- Window pane in the side wall of a machine housing. It lets people watch a camera slide and keeps their hands out.
- The wall is painted steel sheet, 1.5 mm thick. Its opening is 477 mm wide and 168 mm high, with corners of R40.
- The pane sits on the wall's inner side, so that the outside stays flush.
- Datum: the opening's lower edge. A shelf lies 42 mm below it.
- Behind the wall, 15 mm are free before the slide's base plate.
- Loads: a knock or a lean by a passer-by; no pressure.
- Indoors, with temperature swings of about 20 K; wiped with mild cleaner.
- Quantity: 30 a year.

A pane that people lean on must not shatter, so I use polycarbonate instead of glass or acrylic. At 5 mm thick it takes a third of the free depth behind the wall.

It is routed from flat sheet to 527 x 218 mm, a 25 mm lap all round the opening. The lap is the bonding face for elastic glazing adhesive, so the pane needs no holes, where cracks could start. Its lower edge stays 17 mm above the shelf.

The adhesive has to be elastic. Over 527 mm and 20 K, polycarbonate grows about 0.55 mm more than steel.

The pane's corners are only R10 where the opening has R40, so the lap is widest at the corners.

CAD program (FreeCAD, mm):

```python
"""Housing pane, drawn flat: x runs along the wall, y upward, z from the wall's inner face inward.

The origin is the machine's, at floor level: the opening's lower edge lies at y = 982, its sides at x = 120 and 597.
"""

import FreeCAD as App
import Part
from FreeCAD import Vector


def rounded(span, u, v, r):
    """A rectangle with round corners, extruded over span along z."""
    box = Part.makeBox(u[1] - u[0], v[1] - v[0], span[1] - span[0], Vector(u[0], v[0], span[0]))
    corners = [e for e in box.Edges if e.BoundBox.ZLength > (span[1] - span[0]) / 2]
    return box.makeFillet(r, corners)


HOUSING_WINDOW = ((120, 597), (982, 1150))
PANE_T = 5
PANE_LAP = 25


def make_pane(u, v):
    return rounded((0, PANE_T), (u[0] - PANE_LAP, u[1] + PANE_LAP), (v[0] - PANE_LAP, v[1] + PANE_LAP), 10)


result = make_pane(*HOUSING_WINDOW)
Part.show(result)
```
